A robot's torso is built on a U-shaped channel of 6 mm aluminium sheet, open at the top. A fruit bin hangs behind it, and the turning joint that carries everything stands in the middle of its floor. The channel needs stiffening on each side of that joint.

- Channel inside: 160 mm between walls, with 9 mm radii at the floor.
- The bin pulls on the rear wall with 105 N m, shared by two stiffeners. It has to reach the floor beside the joint.
- The joint is 142 mm across. Each stiffener's near face is 78 mm from its centre.
- A cable crosses above, its underside 109 mm over the floor.
- Rain in the channel must run past to drains further out.
- 40 a year.

The bin tries to lean the rear wall back and open the U. A flat rib standing across the channel ties both walls to the floor, and needs nothing but a laser cut: 6 mm 6061-T6, welded in and painted with the torso.

It fills the 160 mm between the walls and stands 103 mm high, as much as the cable allows with 6 mm to spare. Each rib takes about 53 N m. Between its upper and lower rims, 79 mm apart, that is a couple of 0.67 kN. The middle does little, so it is cut out, leaving a rim 24 mm wide with 14 mm corner radii.

Both lower corners are clipped by 14 mm. This clears the bends, where a square corner would foul, and leaves a gap through which water runs to the drains.

CAD program (CadQuery, mm):

```python
"""Channel rib. Its clipped corners clear the channel's bends, and let water pass to the drains.

Drawn lying flat: x runs across the channel and y up, with the channel's floor at y = -79; z is the thickness."""

import cadquery as cq

CHANNEL_W = 160
CHANNEL_BEND = 9
CHANNEL_FLOOR = -79
RIB_TOP = 24
RIB_T = 6
RIB_RIM = 24

clip = CHANNEL_BEND + 5
height = RIB_TOP - CHANNEL_FLOOR

rib = (
    cq.Workplane("XY", origin=(0, CHANNEL_FLOOR, 0))
    .box(CHANNEL_W, height, RIB_T, centered=(True, False, False))
    .edges("|Z and <Y")
    .chamfer(clip)
)
window = (
    cq.Workplane("XY", origin=(0, CHANNEL_FLOOR + RIB_RIM, 0))
    .box(CHANNEL_W - 2 * RIB_RIM, height - 2 * RIB_RIM, RIB_T, centered=(True, False, False))
    .edges("|Z")
    .fillet(14)
)

result = rib.cut(window)
```
